An ultrasonic chip on a quadcopter's nose sends and listens through one tiny port. This part shapes its beam and holds its board.

- Beam at 50 kHz: at least 120° across and 50° up and down, between half-power points.
- Board: 16.4 mm across, 12.2 mm high, corners rounded to a 19.2 mm circle, 0.8 mm thick. The 0.7 mm port is at its centre, facing forward, and must be sealed to this part.
- On the board's back, at one side edge, a cable socket 11.4 mm wide and 2 mm high; the flat cable leaves sideways.
- It mounts on the front of a 0.5 mm sheet with 4.9 mm holes 8.5 mm above and below the axis. A support behind takes 2.2 mm tapping screws, whose tips reach 3 mm ahead of the sheet's front face. Behind each of the sheet's holes the support has a recess 4.9 mm across and 1.5 mm deep.
- It meets obstacles first: 30 N on its face.
- Ten a year, used in fog and smoke.

The mouth's size sets the beam. At 50 kHz the wavelength is 6.9 mm, and the half-power angle to each side follows sin a = 0.514 x 6.9 / D. An oval 3.75 mm wide and 7.4 mm high gives about 140° across and 57° up and down. The narrow way of the mouth makes the wide way of the beam.

The flare runs right to the face and ends there at that size. If it ended behind the face, in a slot 4.2 mm wide and 11 mm high, the sound could fill the slot, and the same rule would give only about 115° across and 38° up and down, 5° and 12° too little.

The passage flares from a 1.2 mm throat over the port. Tough resin prints so fine a throat cleanly, and building it mouth up keeps supports off the flare.

The body is 22 mm across and 9.5 mm long, nearly solid round the passage, so a knock goes straight to the sheet's support. A 3.2 mm deep pocket holds the board with 0.25 mm play, and a side opening lets out the cable. The print's supports stand on the pocket's floor, so it is scraped flat first. A thin ring of epoxy between floor and board, kept clear of the port, then fixes the board and seals the port.

Two bosses, 4.4 mm across and 1.7 mm long, centre the horn in the sheet's holes. They also lengthen the screws' reach into the resin from 3 to 4.7 mm.

The model, in CadQuery:

```python
"""Forward horn."""

import cadquery as cq

TAPPING_PILOT = 1.85
LEAD_IN = 0.3
PRINT_PLAY = 0.3
HORN_D = 22
HORN_L = 9.5
HORN_THROAT = 1.2
FORWARD_MOUTH = (3.75, 7.4)
HORN_POCKET = 3.2
HORN_SCREW_R = 8.5
SPIGOT_D = 4.4
SPIGOT_L = 1.7
SONAR_D = 19.2
SONAR_W = 12.2
SONAR_T = 0.8
SONAR_MOUTH = 7.7
FLEX_SOCKET = (4.4, 11.4, 2)
SIDES = (-1, 1)
HORN_SCREWS = [(0, s * HORN_SCREW_R) for s in SIDES]


def sonar_outline(play=0):
    return (
        cq.Sketch()
        .circle(SONAR_D / 2 + play)
        .rect(2 * (SONAR_MOUTH + 0.5 + play), SONAR_W + 2 * play, mode="i")
    )


def horn(mouth_x, mouth_y):
    """Back face on z = 0, mouth toward +Z; the board lies in the pocket and its flat cable leaves toward +X."""
    pocket, r = sonar_outline(0.25), HORN_D / 2
    body = (
        cq.Workplane("XZ")  # barrel, waist, front ring and face
        .polyline([(0, 0), (r, 0), (r, 5), (r - 0.6, 5.6), (r - 0.6, 6.4), (r, 7), (r, HORN_L - 0.5), (r - 0.5, HORN_L), (r - 1.8, HORN_L),
                   (r - 1.8, HORN_L - 0.8), (r - 2.8, HORN_L - 0.8), (r - 3.3, HORN_L), (0, HORN_L)])
        .close()
        .revolve(360, (0, 0), (0, 1))
    )
    notches = (
        cq.Workplane("XY", origin=(0, 0, HORN_L))
        .polarArray(r - 0.8, 0, 360, 4)
        .rect(3, 3)
        .extrude(-0.8)
    )
    body = body.cut(notches)  # notches in the front ring
    for x, y in HORN_SCREWS:
        body = body.union(
            cq.Workplane(obj=cq.Solid.makeCone(SPIGOT_D / 2 - 0.2, SPIGOT_D / 2, SPIGOT_L, cq.Vector(x, y, -SPIGOT_L)))
        )
    body = (
        body.faces("<Z")
        .workplane(origin=(0, 0, 0))
        .pushPoints(HORN_SCREWS)
        .cskHole(TAPPING_PILOT, TAPPING_PILOT + 2 * LEAD_IN, 90, depth=6)
    )
    body = body.cut(cq.Workplane("XY").placeSketch(pocket).extrude(HORN_POCKET))
    body = body.cut(
        cq.Workplane("XY")
        .center(r - 2, 0)
        .rect(5, FLEX_SOCKET[1] + 2 * PRINT_PLAY)
        .extrude(HORN_POCKET - SONAR_T)
    )  # way for the cable and its socket's slide lock
    sections = []
    for z, flare in ((HORN_POCKET, 0), ((HORN_POCKET + HORN_L) / 2, 0.3), (HORN_L, 1)):  # the flare ends on the face, at the mouth's size
        radii = [(HORN_THROAT + flare * (mouth - HORN_THROAT)) / 2 for mouth in (mouth_x, mouth_y)]
        sections.append(cq.Wire.makeEllipse(*radii, cq.Vector(0, 0, z), cq.Vector(0, 0, 1), cq.Vector(1, 0, 0)))
    return body.cut(cq.Workplane(obj=cq.Solid.makeLoft(sections)))


result = horn(*FORWARD_MOUTH)
```
